A plywood desk reaches out from an upright frame 143 mm wide, and one of these brackets on each flank holds it. Datum: the line where the frame's flank meets the desk's underside, at the bracket's middle. The flank offers M6 threads 22 mm below that line, at -95, 0 and +95 mm along it. The desk has M6 inserts 24 mm out from the flank, at -122, 0 and +122 mm. The user may press anywhere on the desk's near edge, corners included, with 250 N, 700 mm from the datum along the line. Knees come near, so stay within 60 mm down and 60 mm out. We need 32 a year.

The desk's edge is far from its fixing, so leverage governs. The 250 N at 700 mm make 175 N m, and with a corner pressed nearly all of it may go through one bracket. On its two outer flank screws, 190 mm apart, that is 920 N up and down, or about 1.0 kN with the push itself, which M6 carries easily.

An angle is enough: 4.76 mm S235, laser-cut and folded once, 270 mm long, with a 40 mm flange under the desk and a 36 mm leg on the flank. The length takes the outer desk screws with 13 mm to each end.

The bend has a 5 mm inner radius and ends 9.8 mm from the corner. Every 6.6 mm hole starts at least 8.9 mm beyond it, so all are cut flat and stay round. The hole pattern is symmetrical, so the same bracket fits either flank. Tumbling takes off the edges that knees could meet.

CAD program (FreeCAD, mm):

```python
"""Desk support."""

import math
import FreeCAD as App
import Part
from FreeCAD import Vector

PLATE = 4.76
SUPPORT_L = 270
SUPPORT_LEG = 36
SUPPORT_W = 40
PLATE_R = 5
SUPPORT_BOLTS, SUPPORT_BOLT_Z, SUPPORT_SCREWS, SUPPORT_SCREW_X = (-95, 0, 95), -22, (-122, 0, 122), 24
X = Vector(1, 0, 0)
Z = Vector(0, 0, 1)


def band(y):
    """The section of a folded sheet, across the support at y."""
    bend = PLATE_R + PLATE
    outer_mid = bend - bend * math.sqrt(0.5)
    inner_mid = bend - PLATE_R * math.sqrt(0.5)

    def at(x, z):
        return Vector(x, y, z)

    return Part.Face(Part.Wire([
        Part.LineSegment(at(SUPPORT_W, 0), at(bend, 0)).toShape(),
        Part.Arc(at(bend, 0), at(outer_mid, -outer_mid), at(0, -bend)).toShape(),
        Part.LineSegment(at(0, -bend), at(0, -SUPPORT_LEG)).toShape(),
        Part.LineSegment(at(0, -SUPPORT_LEG), at(PLATE, -SUPPORT_LEG)).toShape(),
        Part.LineSegment(at(PLATE, -SUPPORT_LEG), at(PLATE, -bend)).toShape(),
        Part.Arc(at(PLATE, -bend), at(inner_mid, -inner_mid), at(bend, -PLATE)).toShape(),
        Part.LineSegment(at(bend, -PLATE), at(SUPPORT_W, -PLATE)).toShape(),
        Part.LineSegment(at(SUPPORT_W, -PLATE), at(SUPPORT_W, 0)).toShape(),
    ]))


def holes(shape, places, way, diameter, depth=30):
    """Holes through a wall, along way."""
    return shape.cut([Part.makeCylinder(diameter / 2, depth, p - way * (depth / 2), way) for p in places])


part = band(-SUPPORT_L / 2).extrude(Vector(0, SUPPORT_L, 0))
part = holes(part, [Vector(SUPPORT_SCREW_X, y, 0) for y in SUPPORT_SCREWS], Z, 6.6)
part = holes(part, [Vector(0, y, SUPPORT_BOLT_Z) for y in SUPPORT_BOLTS], X, 6.6)

result = part
Part.show(result)
```
